Please design the straight member of a robot's forearm. It spans 239.5 mm between the shoulders of two aluminium end pieces, which will be turned to suit its bore and welded on.

Under full payload it carries a mean bending moment of 24 Nm, and one end may tilt against the other by 0.3 mrad at most. The elbow's peak torque puts 150 Nm on it. Supply and signal wires run inside, held by two stick-on clips with pads 12 mm wide. The wrist beyond is 77 mm across, and the member shouldn't stand proud of it. Mass: 0.5 kg at most. It works indoors, among dust and splashes. Volume is 4,000 a year.

Stiffness decides here, so the metal belongs as far out as the wrist allows. A drawn 6061-T6 tube of 75 mm with a 3 mm wall has a second moment of 440,000 mm⁴. The tilt is 24,000 × 239.5 / (69,000 × 440,000) = 0.19 mrad. A 60 mm tube with the same wall would tilt twice as far and miss the limit.

Strength is no issue: 150 Nm gives 13 MPa, low even for metal softened by welding. The mass is 0.44 kg.

The tube is sawn and faced to 239.5 mm, with no other cuts. The clips stick to the plain 69 mm bore, and the end pieces bring all the interfaces.

CAD program (build123d, mm):

```python
"""Forearm tube."""

from build123d import *

class Sizes:
    """A named set of sizes."""

    def __init__(self, **sizes):
        self.__dict__.update(sizes)


FOREARM = 392.2
WRIST_LENGTH = 99.7
BEARING_FIT = 0.012  # the outer rings slide in H7 seats
LARGE_CLAMP = Sizes(rim=88, neck=83, bore=75, throat=68, outside=110, shoulder=112, screws=98, band=113)
TEETH = 16
SPIGOT_LENGTH = 7
WRIST_SCREWS = 8
LARGE = Sizes(
    name="Large", d=116, wall=4, port_d=LARGE_CLAMP.shoulder, blend=6, face=-63.5, end=-56, rim=37, slope=20,
    cap_screws={45: 16, 315: 16, 135: 30, 225: 30},
    cap_rows=[(56.8, 39, 20), (55.8, 47, 15), (54.2, 54.5, 11), (52, 59.5, 8.5), (48.5, 62.8, 7), (43, 64.2, 7)],
    gear=-50.7, flange_d=88, hub_d=30, hub=6, seal_od=111, seal=5,
    spline_od=85, spline=10, flex_d=62.4, brim=3, generator_d=61.2,  # size 25 strain wave gear
    roller_id=66, roller_od=110, roller_pcd=88, roller=20.7, outer_ring=19, floor=8,
    screw=4, screw_length=30, gear_pcd=102, gear_screws=12, spline_pcd=74, spline_screws=TEETH, spline_screw_length=25,
    tube_id=18, tube_od=21, shaft_id=24, journal=30, rotor_seat=32, lip_seat=35, lip_seal_od=45,
    bearing_od=42, bearing=7, collar_d=48, collar=3, cam_pcd=40, cam_screw=2.5, cam_screw_length=10,
    stator_od=80, stator_shrink=0.09, rotor_od=52, rotor_press=0.04, stack=22, winding=3, post_pcd=86, carrier_d=85,
    clutch_spring=Sizes(bore=30.4, d=41.6, sheet=0.55, free=6.7, fitted=2.7, newtons=300),
    bearing_spring=Sizes(bore=35, d=41.4, sheet=0.7, free=2.5, newtons=160),
    star_od=62, star_hub=44, washer_od=42, clip_groove=28.6, clip=1.5, tube_bearing_od=27, hub_seat=8,
    motor_ring=Sizes(bore=39, d=46, pairs=33, pole=2), output_ring=Sizes(d=34, pairs=32, pole=1.5),
    board_d=96, board_flat=42, boot=11,
    axis_socket=(-41.5, 0, 0), port_socket=(31, -12.5, 180), motor_socket=(19.5, 22.5, -35),  # x, y and facing
    axis_bus_socket=(-5.5, -18, -90), port_bus_socket=(37.5, -3.5, 0),
    rated=108, peak=150)
SMALL = Sizes(
    name="Small", d=77, wall=3.5, port_d=75, blend=5, face=-49, end=-48.3, rim=26, slope=23.5,
    cap_screws={60: 20, 300: 20, 180: 40},
    cap_rows=[(37.5, 28, 23.5), (36.7, 36, 16.5), (36, 44, 8.8), (34.2, 50.5, 2.8), (31.6, 54, 0.4), (27.5, 55.5, 0)],
    gear=-46, flange_d=58, hub_d=18, hub=10, seal_od=71, seal=4,
    spline_od=50, spline=6, flex_d=35.2, brim=2.4, generator_d=34,  # size 14 strain wave gear
    roller_id=38, roller_od=70, roller_pcd=54, roller=15.1, outer_ring=12, floor=6.5,
    screw=3, screw_length=20, gear_pcd=64, gear_screws=6, spline_pcd=44, spline_screws=WRIST_SCREWS, spline_screw_length=20,
    tube_id=10, tube_od=13, shaft_id=14, journal=17, rotor_seat=18, lip_seat=20, lip_seal_od=28,
    bearing_od=26, bearing=5, collar_d=23, collar=2,
    stator_od=50, stator_shrink=0.07, rotor_od=29, rotor_press=0.025, stack=15, winding=4, post_pcd=58, carrier_d=55,
    clutch_spring=Sizes(bore=17.4, d=23.6, sheet=0.3, free=4.3, fitted=2, newtons=80),
    bearing_spring=Sizes(bore=21, d=25.4, sheet=0.4, free=2.2, newtons=65),
    star_od=40, star_hub=26, washer_od=24, clip_groove=16.2, clip=1, tube_bearing_od=18, hub_seat=3.4,
    motor_ring=Sizes(bore=31, d=36, pairs=26, pole=2), output_ring=Sizes(d=29, pairs=32, pole=1.28),
    board_d=66, board_flat=26, boot=13.5,
    axis_socket=(-23, -7.6, 90), port_socket=(21.6, 2.6, 105), motor_socket=(17.8, 15.8, 15),  # x, y and facing
    axis_bus_socket=(-15.9, -3.2, 180), port_bus_socket=(24.1, -7.2, 15),
    rated=11, peak=28)
SPLINE_RECESS = 4.5
SEAL_LEAD_IN = (0.8, 2)
WEB = 4
WEB_RELIEF = 0.5
LIP_SEAL_SEAT = 3
CARRIER = 4
CARRIER_LIP = 1.5
STANDOFF = 20
THRUST_RING = 2.5
STAR = 2
WASHER = 1
WAVE_GAP = 1.5
HUB = Sizes(spigot=25, wall=2, disc=1.5, floor=0.8, relief=0.4)
TUBE_BEARING = 4
MOTOR_RING = Sizes(thick=4, bed=0.5, chip=1.2)
OUTPUT_RING = Sizes(thick=2.2, behind=0.5, tracks=3.6, chip=0.9)
READER_GAP = 0.5  # to each chip at its highest; a gauge that stands on the standoffs holds both rings there while their adhesive sets
CAP_BOSS = 7
for s in (LARGE, SMALL):  # heights of the faces that the parts stack on
    s.front_bearing = s.gear - 0.5 - s.bearing
    s.tube_seat = s.front_bearing - WAVE_GAP
    s.ring = s.gear + s.spline
    s.cam_top = s.ring - 0.5
    s.web = s.ring + s.roller + s.brim
    s.seal_top = s.gear + SPLINE_RECESS - SEAL_LEAD_IN[1] + 0.1
    s.underside = s.face if s is LARGE else s.face - SPIGOT_LENGTH
    s.screw_seat = s.underside + s.screw + 0.2
    s.input_seal = s.web + WEB_RELIEF + LIP_SEAL_SEAT
    s.stator = s.web + WEB_RELIEF + WEB + 1 + s.winding
    s.carrier = s.stator + s.stack + s.winding + 3
    s.deck = s.carrier + CARRIER
    s.thrust = s.deck - CARRIER_LIP
    s.star = s.thrust + THRUST_RING
    s.keyway = s.star + STAR - 0.5
    s.clutch = s.star + STAR + WASHER
    s.washers = [s.star + STAR] + [s.clutch + s.clutch_spring.fitted] * (s is LARGE)  # the second backs a spring that is wider than the circlip
    s.circlip = s.star + STAR + len(s.washers) * WASHER + s.clutch_spring.fitted
    s.board = s.deck + STANDOFF
    s.motor_code, s.code = (s.board - ring.chip - READER_GAP for ring in (MOTOR_RING, OUTPUT_RING))
    s.shelf = s.motor_code - MOTOR_RING.thick - MOTOR_RING.bed
    s.tube_shoulder = s.code - OUTPUT_RING.thick - OUTPUT_RING.behind - TUBE_BEARING
    s.shaft_end = s.tube_shoulder - HUB.relief - HUB.floor
    s.catch_y = -s.star_od / 2 - 2.5
    s.cap_screw_at = s.d / 2 - s.wall - CAP_BOSS / 2
    s.bearing_seat = s.bearing_od + BEARING_FIT
    s.tube_bearing = Sizes(journal=s.tube_od - 1, bearing_od=s.tube_bearing_od, bearing=TUBE_BEARING)
    for b in (s, s.tube_bearing):
        b.inner_ring_od = round(b.journal + 0.32 * (b.bearing_od - b.journal), 1)
WRIST_3_HOUSING = Sizes(module=SMALL, port=WRIST_LENGTH + SMALL.face, rise=0)
WRIST_1_HOUSING = Sizes(module=SMALL, port=WRIST_3_HOUSING.port, rise=8)
FOREARM_TUBE_D = 75
TUBE_WALL = 3
TUBE_END = 30
WRIST_END = 8
BEND_REACH = 64
FOREARM_TUBE_LENGTH = FOREARM - BEND_REACH - TUBE_END - WRIST_1_HOUSING.port - WRIST_END
d = FOREARM_TUBE_D
length = FOREARM_TUBE_LENGTH

with BuildPart() as part:
    with BuildSketch():
        Circle(d / 2)
        Circle(d / 2 - TUBE_WALL, mode=Mode.SUBTRACT)
    extrude(amount=length)

result = part.part
```
